- Covers the palm side of a robot finger's root joint, where bend and spread axes cross.
- Datum: that crossing; y toward the fingertip, z out of the palm.
- It is fixed to the base's spine: top face at z 20.5, 3 mm thick, 14 mm wide at the joint and narrowing to 13 mm at y −15, M1.6 thread at y 7.
- The finger's fork turns round it, bending 0 to 90° and spreading ±15°; from 75 to 90° of bend the controller narrows the spread to nothing. The fork's arms are 27.8 mm apart inside, and its bridge is 24.5 mm from the bend axis, with a 12 mm hole through its middle.
- The finger's cover has a round arch of 16.5 mm radius. At 90° of bend the arch lies over the cap's rear, centred at z 6.8.
- Palm shell: its edge lies above the spine from about y −18 back, with its underside at z 22.
- Load: a fingertip pressing with 10 N. Dry room.
- Make 80 a year.

Everything round this cap turns about one point, so the cap is a dome centred there. A sphere of 24 mm radius stays 0.5 mm under the fork's bridge at every bend and spread. The screw's head stands up to 0.6 mm out of that sphere, and clears the bridge only because the hole in its middle passes there. Its round rim of 13.5 mm radius stays 0.4 mm inside the arms.

A thin apron, 20 mm wide and 1.1 mm thick, runs back under the palm's edge with 0.4 mm to spare and closes the gap there. Shoulders between dome and apron follow a 16.2 mm radius, so the cover's arch passes over them by 0.3 mm at full bend with no spread. Spread by 15° there, it would strike them, so the cap relies on the controller for that.

The underside lies flat on the spine, and a 10 N push goes straight into metal. The skirt is 1.3 mm thick, with a slot for the spine that keeps the cap from turning, so one M1.6 screw is enough.

I print it in PA12 powder and paint it.

The model, in OpenSCAD:

```openscad
// Knuckle cap.

$fn = 180;
eps = 0.01;

SCREW_CLEARANCE = 1.8;  // M1.6
PAN_HEAD = 3.2;  // ISO 7045 and 7049: head
HEAD_ROOM = PAN_HEAD + 0.4;
BASE_HALF_HEIGHT = 17.5;
CHEEK_THICK = 3;
BASE_TOP = BASE_HALF_HEIGHT + CHEEK_THICK;
SPINE_HALF_WIDTH = 10;
EAR_R = 7;
EAR_NECK = [6.4, -16.6];
NOSE_Y = 9.5;
ARCH_R = 16.6;
ARCH_Y = 6.8;
CAP_SPHERE = 24;
CAP_R = 13.5;
CAP_WALL = 1.3;
CAP_SKIRT_Z = 14;
CAP_SCREW_Y = 7;
CAP_SCREW_SEAT = 21.5;
CAP_FILLET = 2;
APRON_Z = [18, 21.6];  // the cap's neck runs on under the palm's edge
APRON_SHOULDER_Y = -15.5;
APRON_END = -21.5;
APRON_FILLET = 2;

// Points on an arc, from angle a to angle b.
function arc(centre, r, a, b, n = 24) =
    [for (i = [0:n]) centre + r * [cos(a + (b - a) * i / n), sin(a + (b - a) * i / n)]];

// The corners of an outline that is symmetric about x = 0, from those of its right half.
function both_sides(half) =
    concat(half, [for (i = [len(half) - 1:-1:0]) [-half[i].x, half[i].y]]);

module shell() {
    rim_x = CAP_R - CAP_FILLET;
    rim_z = sqrt(pow(CAP_SPHERE - CAP_FILLET, 2) - pow(rim_x, 2));
    rim_angle = atan2(rim_z, rim_x);
    steps = 32;
    rotate_extrude()
        polygon(concat(
            [for (i = [0:steps - 1])
                let (a = 90 + (rim_angle - 90) * i / steps)
                CAP_SPHERE * [cos(a), sin(a)]],
            arc([rim_x, rim_z], CAP_FILLET, rim_angle, 0),
            [
                [CAP_R, CAP_SKIRT_Z],
                [CAP_R - CAP_WALL, CAP_SKIRT_Z],
                [CAP_R - CAP_WALL, BASE_TOP - 1.6],
                [NOSE_Y + 0.4, BASE_TOP],
                [0, BASE_TOP]
            ]
        ));
}

// The first cover's arch passes over these.
module shoulders() {
    translate([0, -NOSE_Y, 0])
        rotate([90, 0, 0])
            linear_extrude(-APRON_SHOULDER_Y - NOSE_Y)
                intersection() {
                    translate([0, ARCH_Y]) circle(ARCH_R - 0.4);
                    translate([-SPINE_HALF_WIDTH, APRON_Z[0]])
                        square([2 * SPINE_HALF_WIDTH, APRON_Z[1] - APRON_Z[0]]);
                }
}

module apron() {
    corner = [SPINE_HALF_WIDTH, EAR_NECK.y - 2.4];
    turn = atan2(corner.x - EAR_NECK.x, APRON_SHOULDER_Y - corner.y);
    centre = corner - APRON_FILLET * [1, tan(turn / 2)];
    translate([0, 0, BASE_TOP])
        linear_extrude(APRON_Z[1] - BASE_TOP)
            polygon(both_sides(concat(
                [[EAR_NECK.x, APRON_SHOULDER_Y + eps], [EAR_NECK.x, APRON_SHOULDER_Y]],
                arc(centre, APRON_FILLET, turn, 0),
                [[SPINE_HALF_WIDTH, APRON_END]]
            )));
}

// The spine passes here, and keeps the cap from turning.
module spine_slot() {
    linear_extrude(BASE_TOP)
        polygon(both_sides([[EAR_R + 0.2, -2], [EAR_NECK.x + 0.25, EAR_NECK.y]]));
}

// A clearance hole from the head's seat onward, and room for the head above the seat.
module counterbored(depth, above = 30) {
    translate([0, 0, -depth]) cylinder(d = SCREW_CLEARANCE, h = depth + eps);
    cylinder(d = HEAD_ROOM, h = above);
}

difference() {
    union() {
        shell();
        shoulders();
        apron();
    }
    spine_slot();
    translate([0, CAP_SCREW_Y, CAP_SCREW_SEAT]) counterbored(3);
}
```
